- Top cover of a robotic mower's floating shell. It closes the recess in the shell but leaves the controls within reach.
- Datum: top of the shell's 3 mm deck, above the drive axle; x sideways, y backward, z up.
- Recess edge: y -141 to 332, up to 288 mm wide. Its height runs from z -9 at the nose to +32 just ahead of the dial and +7 at the tail.
- Deck holes for 4.2 x 16 thread-forming screws, driven from below: (±50, -66), (±82, 110), (±81, 260).
- An upright bar across the nose at y -121: 112 mm long, 3 mm thick at its top, which is at z -1.
- Controls on the chassis below: a 52 mm dial at (0, 125), and a key housing 72 mm wide from y 183 to 272. The shell sways about 10 mm round them, and fingers must get in.
- Sun, rain, hosing, knocks from balls and branches.
- 40,000 a year.

A cover this exposed has to take knocks without cracking, so it is injection moulded in dark polycarbonate with a 3 mm wall. The grade must be UV-stabilised, since sun makes plain polycarbonate brittle. It stops 0.8 mm short of the recess edge all round.

The window is about 124 mm wide and 221 mm long. That leaves more than 20 mm round the dial and the key housing, enough for fingers and for the shell's 10 mm of sway. Its edge turns down in an 8 mm lip, which stiffens the opening.

Six bosses, 8.6 mm across at the foot, reach down to the deck and take the screws from below, so no screw shows. Their holes narrow from 3.7 mm at the mouth to 3.5 mm at the screw's tip, 13 mm up. Holes of 3.3 mm that narrow to 3.0 mm would be too tight for polycarbonate, which cracks in time round an overstressed thread: about 0.85 of the screw's diameter, 3.6 mm, is usual. At the nose, where there are no screws close to the edge, two forks straddle the bar with about 0.3 mm on each side and fix the lid fore and aft. Bosses and forks all point straight down, so the mould can open without slides. For that, their tops must end inside the wall all round, since a slit under the lid would lock the mould. The top of each fork therefore slopes up steeply to the rear: with its rear corner 1.5 mm lower, it would end up to 0.6 mm short of the lid's underside there. Flat tops that reach 1.5 mm into the wall at the middle would leave such a slit at the two rear bosses too, up to 0.2 mm high, since the underside rises by 1.7 mm from there to the boss's edge nearest the window. So on the side where the underside rises, the bosses go up to 2 mm above its height at their middle. Elsewhere they are cut to the lid's slope, 1.5 mm above the underside, or they would come through the outside where the lid falls away. A field on each side of the window is raised by 0.6 mm.

The model, in FreeCAD:

```python
"""Lid. Here z is measured from the lawn: the brief's datum, the top of the deck, lies at z 195."""

import math
import FreeCAD as App
import Part
from FreeCAD import Vector

WALL = 3
DECK_Z = 195  # the shell's deck under the lid
LID_GAP, LID_LAND = 0.8, 1.8
FOOT_Z = 40
SHELL_NET = [
    ((0, -193), (0, -191, 80), (0, -181, 148), (0, -162, 175), (0, -151, 182), (0, -141, 186), (0, -108)),
    ((33, -192), (33, -190, 80), (32, -179, 148), (30, -160, 175), (29, -150, 182), (28, -140, 186), (22, -107)),
    ((59, -189), (58, -187, 80), (56, -176, 148), (53, -157, 175), (51, -147, 182), (49, -138, 186), (39, -106)),
    ((68, -188), (67, -185, 80), (65, -174, 148), (62, -155, 175), (59, -146, 182), (57, -137, 186), (45, -105)),
    ((91, -182), (90, -179, 84), (86, -167, 149), (81, -150, 175), (77, -141, 182), (73, -134, 186), (57, -103)),
    ((118, -173), (117, -170, 85), (110, -157, 150), (99, -143, 176), (92, -135, 182), (86, -128, 187), (66, -99)),
    ((143, -160), (141, -156, 89), (130, -144, 154), (112, -133, 180), (103, -126, 185), (95, -119, 191), (72, -94)),
    ((161, -139), (157, -135, 116), (144, -126, 165), (122, -116, 193), (110, -111, 193), (100, -105, 197), (77, -85)),
    ((169, -108), (165, -112, 154), (152, -102, 186), (129, -88, 210), (114, -83, 203), (104, -80, 206), (83, -67)),
    ((172, -72), (168, -77, 191), (155, -68, 210), (132, -57, 223), (117, -54, 211), (107, -52, 213), (88, -44)),
    ((173, -37), (169, -40, 209), (157, -35, 222), (133, -29, 230), (118, -27, 217), (108, -26, 218), (91, -22)),
    ((174, 0), (169, 0, 215), (158, 0, 227), (134, 0, 232), (119, 0, 220), (109, 0, 221), (93, 0)),
    ((174, 33), (169, 33, 211), (159, 36, 222), (135, 38, 228), (122, 38, 224), (110, 38, 225), (95, 38)),
    ((174, 64), (169, 64, 198), (160, 69, 208), (140, 71, 213), (128, 71, 222), (112, 73, 227), (97, 73)),
    ((174, 90), (169, 88, 180), (162, 93, 188), (149, 96, 194), (133, 94, 220), (116, 94, 226), (100, 98)),
    ((173, 112), (169, 110, 152), (166, 114, 168), (159, 115, 179), (140, 111, 212), (132, 115, 219), (106, 122)),
    ((172, 128), (169, 128, 134), (165, 128, 162), (162, 128, 178), (150, 126, 196), (143, 126, 207), (110, 136)),
    ((171, 144), (168, 144, 132), (164, 144, 162), (161, 144, 179), (151, 143, 194), (144, 142, 205), (112, 150)),
    ((165, 188), (162, 187, 137), (159, 186, 164), (157, 186, 181), (147, 184, 194), (140, 183, 205), (114, 183)),
    ((153, 243), (150, 242, 145), (147, 240, 168), (145, 239, 183), (135, 235, 195), (129, 232, 205), (110, 228)),
    ((133, 291), (130, 289, 152), (128, 287, 171), (126, 285, 185), (118, 279, 195), (113, 276, 204), (98, 266)),
    ((114, 324), (111, 322, 157), (109, 319, 173), (107, 316, 187), (102, 308, 195), (98, 302, 203), (85, 287)),
    ((89, 348), (87, 345, 160), (86, 341, 174), (85, 337, 188), (81, 326, 196), (78, 318, 203), (68, 300)),
    ((49, 362), (48, 359, 162), (47, 355, 175), (46, 349, 189), (45, 337, 196), (45, 328, 202), (40, 310)),
    ((0, 367), (0, 364, 163), (0, 359, 176), (0, 353, 189), (0, 340, 196), (0, 332, 202), (0, 313)),
]
BROW = [(107, 3.5), (107, 3.5), (108, 3.5), (112, 3.5), (138, 0.6)]  # ledge across the nose at the first stations: height, depth
SCOOP = {5: 2, 6: 3.5, 7: 3, 8: 1.5}  # each wheel arch runs out in a ledge round the corner of the nose: station, depth
RECESS_DEPTH = 9
LID_NET = [
    ((0, -120, 204), (0, -108, 210), (0, 74, 235)),
    ((25, -119, 204), (23, -107, 210), (5, 74, 235)),
    ((44, -118, 204), (41, -106, 210), (9, 74, 235)),
    ((51, -117, 204), (47, -105, 210), (11, 74, 235)),
    ((66, -115, 204), (61, -104, 210), (14, 74, 235)),
    ((77, -112, 204), (71, -102, 210), (17, 74, 235)),
    ((84, -106, 206), (76, -97, 212), (19, 74, 235)),
    ((88, -94, 210), (77, -86, 215), (22, 74, 235)),
    ((90, -72, 216), (77, -54, 223), (26, 74, 235)),
    ((92, -46, 222), (66, -30, 228), (31, 74, 235)),
    ((94, -22, 226), (63, -10, 230), (36, 74, 235)),
    ((95, 0, 228), (63, 12, 232), (42, 75, 235)),
    ((96, 38, 231), (64, 45, 235), (50, 80, 235)),
    ((98, 73, 233), (66, 78, 236), (57, 92, 235)),
    ((102, 100, 232), (68, 105, 236), (61, 111, 234)),
    ((112, 124, 229), (70, 128, 236), (62, 130, 233)),
    ((118, 138, 227), (71, 141, 235), (62, 142, 232)),
    ((119, 152, 225), (71, 154, 235), (62, 155, 231)),
    ((115, 184, 224), (71, 186, 234), (62, 186, 230)),
    ((106, 226, 220), (70, 226, 229), (61, 225, 225)),
    ((95, 267, 215), (68, 260, 224), (59, 257, 220)),
    ((85, 292, 212), (62, 280, 220), (54, 274, 216)),
    ((69, 308, 210), (51, 294, 217), (45, 286, 214)),
    ((40, 318, 209), (30, 302, 216), (27, 292, 213)),
    ((0, 321, 209), (0, 305, 216), (0, 295, 213)),
]
LID_BLENDS = (0, 3, 0, 0, 90, 2, 0)
PANEL_STEP, LIP_DEPTH, LID_CROWN_R = 2, 8, 850
WING = [(73, 131, 1), (104, 163), (92, 268), (68, 268, 1)]  # raised fields beside the window
WING_STEP = 0.6
BAR_Y = -121
BAR_Z = 194
FORK_X = 46
LID_SCREWS = [(50, -66), (82, 110), (81, 260)]
PILOT = {2.9: 2.3, 3.5: 2.8, 4.2: 3.7}  # mouths of the holes for thread-forming screws; the 4.2 is wide enough for polycarbonate


def slopes(points, steps):
    """Tangents of a curve through the points that never overshoots them; it crosses the middle plane squarely."""
    rates = [(b - a) / h for a, b, h in zip(points, points[1:], steps)]
    mean = lambda p, q: 2 * p * q / (p + q) if p * q > 0 else 0
    inner = [Vector(*map(mean, a, b)) for a, b in zip(rates, rates[1:])]
    first, last = (Vector(r.x, 0, 0) if abs(p.x) < 1e-6 else r for r, p in ((rates[0], points[0]), (rates[-1], points[-1])))
    return [first, *inner, last]


def strides(net):
    return [sum((q - p).Length for p, q in zip(a, b)) / len(a) for a, b in zip(net, net[1:])]


def fair(points, steps):
    """A character line: the Bezier arcs of the fair curve through one point of each station."""
    ways = slopes(points, steps)
    return [[a, a + s * (h / 3), b - t * (h / 3), b] for a, b, s, t, h in zip(points, points[1:], ways, ways[1:], steps)]


def inset(net, depth):
    """The net of the surface that lies depth inside."""
    ways = [slopes(row, strides(net)) for row in zip(*net)]
    out = []
    for c, station in enumerate(net):
        moved = []
        for r, point in enumerate(station):
            normals = [(station[k + 1] - station[k]).cross(ways[r][c]).normalize() for k in (r - 1, r) if 0 <= k < len(station) - 1]
            a, b = normals[0], normals[-1]
            moved.append(point + (a + b) * (depth / (1 + a.dot(b))))
        out.append(moved)
    return out


def bezier_face(patch):
    surface = Part.BezierSurface()
    surface.increase(len(patch) - 1, len(patch[0]) - 1)
    for u, arc in enumerate(patch, 1):
        for v, pole in enumerate(arc, 1):
            surface.setPole(u, v, pole)
    return surface.toShape()


def mirrored(shape):
    return shape.mirror(Vector(0, 0, 0), Vector(1, 0, 0))


def bands(net, blends, steps):
    """The faces between neighbouring character lines, with a blend of the given reach along each line, on both sides of the mower."""
    rows, runs, last = list(zip(*net)), [], [station[0] for station in net]
    for r in range(1, len(rows)):
        if not blends[r]:
            runs.append([last, rows[r]])
            last = rows[r]
            continue
        reach = [min(blends[r], 0.45 * (a - p).Length, 0.45 * (b - p).Length) for a, p, b in zip(*rows[r - 1:r + 2])]
        before, after = ([p + (q - p).normalize() * s for p, q, s in zip(rows[r], rows[k], reach)] for k in (r - 1, r + 1))
        runs += [[last, before], [before, rows[r], after]]
        last = after
    faces = [bezier_face(patch) for run in runs for patch in zip(*(fair(line, steps) for line in run))]
    return faces + [mirrored(face) for face in faces]


def sewn(faces):
    skin = Part.makeCompound(faces)
    skin.sewShape()
    return Part.makeSolid(skin.Shells[0])


def rounded(points, radius=0):
    """A polygon as a face; a third number rounds that corner, else radius does."""
    corners, marks, edges = [Vector(p[0], p[1], 0) for p in points], [], []
    for k, p in enumerate(corners):
        r = points[k][2] if len(points[k]) > 2 else radius
        a, b = (corners[k - 1] - p).normalize(), (corners[(k + 1) % len(corners)] - p).normalize()
        half = a.getAngle(b) / 2
        marks.append((p + a * (r / math.tan(half)), p + (a + b).normalize() * (r / math.sin(half) - r), p + b * (r / math.tan(half))) if r else (p, p, p))
    for (start, mid, end), following in zip(marks, marks[1:] + marks[:1]):
        if (end - start).Length > 1e-9:
            edges.append(Part.Arc(start, mid, end).toShape())
        edges.append(Part.makeLine(end, following[0]))
    return Part.Face(Part.Wire(edges))


def across(points, x0=-250, x1=250):
    """A side profile (y, z) carried across the mower."""
    profile = Part.makePolygon([Vector(x0, y, z) for y, z in points + points[:1]])
    return Part.Face(profile).extrude(Vector(x1 - x0, 0, 0))


def oblong(width, length, x, y, z):
    corners = [Vector(x + i * width / 2, y + j * length / 2, z) for i, j in ((1, -1), (1, 1), (-1, 1), (-1, -1))]
    return Part.makePolygon(corners + corners[:1])


def lean(z0, z1, draft):
    return abs(z1 - z0) * math.tan(math.radians(draft))


def drafted(width, length, x, y, z0, z1, draft=1):
    """A rectangular prism that has the given size at z0 and narrows toward z1."""
    by = 2 * lean(z0, z1, draft)
    return Part.makeLoft([oblong(width, length, x, y, z0), oblong(width - by, length - by, x, y, z1)], True, True)


def peg(d, z0, z1, draft):
    """A round peg or hole that has the diameter d at z0 and narrows toward z1."""
    return Part.makeCone(d / 2, d / 2 - lean(z0, z1, draft), z1 - z0, Vector(0, 0, z0))


def pilot(screw, mouth, floor):
    """A cored hole for a thread-forming screw."""
    return peg(PILOT[screw], mouth, floor, 0.5)


def prism(face, z0, z1):
    return face.translated(Vector(0, 0, z0)).extrude(Vector(0, 0, z1 - z0))


def hits(solid, start, way):
    """How far from start a line meets the solid's faces, nearest first."""
    inside = solid.common(Part.makeLine(start, start + way * 100))
    return sorted((v.Point - start).dot(way) for v in inside.Vertexes)


def shell_net():
    net = []
    for k, (foot, *lines, deck) in enumerate(SHELL_NET):
        flare, cheek, ridge, valley, edge = [Vector(*p) for p in lines]
        height, depth = BROW[k] if k < len(BROW) else (None, 0)
        share = (height - flare.z) / (cheek.z - flare.z) if height else max(0.7 - 0.15 * (k - len(BROW)), 0.3)
        brow, above = (flare + (cheek - flare) * part + Vector(0, way * depth / 2, 0) for part, way in ((share, -1), (share + 0.06, 1)))
        scoop = flare + (brow - flare) * (0.16 / share) + Vector(-foot[0], -foot[1], 0).normalize() * SCOOP.get(k, 0)
        deck = Vector(*deck, DECK_Z)
        inward = Vector(deck.x - edge.x, deck.y - edge.y, 0).normalize()
        floor = edge + inward * 1.5 - Vector(0, 0, RECESS_DEPTH if edge.z < DECK_Z + 6 else 0.5 * (edge.z - DECK_Z + RECESS_DEPTH))
        net.append([Vector(*foot, FOOT_Z), flare, scoop, brow, above, cheek, ridge, valley, edge, floor, deck])
    return net


def lid_layer(depth):
    """The net of the lid's outside, or of the surface that lies depth below it."""
    shell = shell_net()
    steps, down = strides(shell), Vector(0, 0, -1)
    rim = [s[-3] for s in shell]
    crests, panels, windows = ([Vector(*p) for p in row] for row in zip(*LID_NET))
    to_rim, to_panel, to_window = ([Vector(-way.y, way.x, 0).normalize() for way in slopes(row, steps)] for row in (rim, panels, windows))
    bevel = inset([[edge + way * LID_GAP - down * 0.5, crest, panel] for edge, way, crest, panel in zip(rim, to_rim, crests, panels)], depth)
    net = []
    for (edge, crest, _), panel, window, a, b in zip(bevel, panels, windows, to_panel, to_window):
        step = PANEL_STEP * min((window - panel).Length / 30, 1)
        panel, window = panel + (down - a * 0.6) * depth, window + (down - b * 0.8) * depth
        sunk = panel + a * 2.5 + down * step
        crown = (sunk + window) * 0.5 - down * ((window.y - sunk.y) ** 2 / (4 * LID_CROWN_R))
        crown = Vector(window.x, crown.y, crown.z) if window.y - sunk.y > 10 else crown
        net.append([edge, crest, panel, sunk, crown, window, window + b * (0.5 - 0.1 * depth) + down * (LIP_DEPTH - depth)])
    return net


def lid_land():
    """The foot of the short upright land round the lid."""
    return [station[0] - Vector(0, 0, LID_LAND) for station in lid_layer(0)]


def lid_wall():
    net = [[foot, *a, *b[::-1], foot] for foot, a, b in zip(lid_land(), lid_layer(0), lid_layer(WALL))]
    return sewn(bands(net, (0, *LID_BLENDS, *LID_BLENDS[::-1], 0), strides(shell_net())))


def lid_wings(wall):
    wing = prism(rounded(WING, 6), 200, 250).common(wall.translated(Vector(0, 0, WING_STEP)))
    return [wing, mirrored(wing)]


def lid_feet(wall):
    """Six screw bosses and the two forks under the lid."""
    feet, limit = [], wall.translated(Vector(0, 0, WALL / 2))  # the bosses' tops stay below the middle of the wall where it falls away
    for x, y in LID_SCREWS:
        under = DECK_Z + hits(wall, Vector(x, y, DECK_Z), Vector(0, 0, 1))[0]
        boss = peg(8.6, DECK_Z, under + 2, -0.6).cut(pilot(4.2, DECK_Z, under - 0.5))
        feet.append(boss.translated(Vector(x, y, 0)).cut(limit))
    under = 190 + hits(wall, Vector(FORK_X, BAR_Y, 190), Vector(0, 0, 1))[0]
    outline = [(-5, BAR_Z - 4), (-1.9, BAR_Z - 4), (-1.8, BAR_Z), (1.8, BAR_Z), (1.9, BAR_Z - 4), (5, BAR_Z - 4), (5.5, under + 5.5), (-5.5, under - 2)]  # the top lies inside the wall
    fork = across([(BAR_Y + y, z) for y, z in outline]).common(drafted(2.2, 30, FORK_X, BAR_Y, BAR_Z - 5, 215, -0.6))
    return [shape for foot in (*feet, fork) for shape in (foot, mirrored(foot))]


wall = lid_wall()
result = wall.multiFuse([*lid_wings(wall), *lid_feet(wall)])
Part.show(result)
```
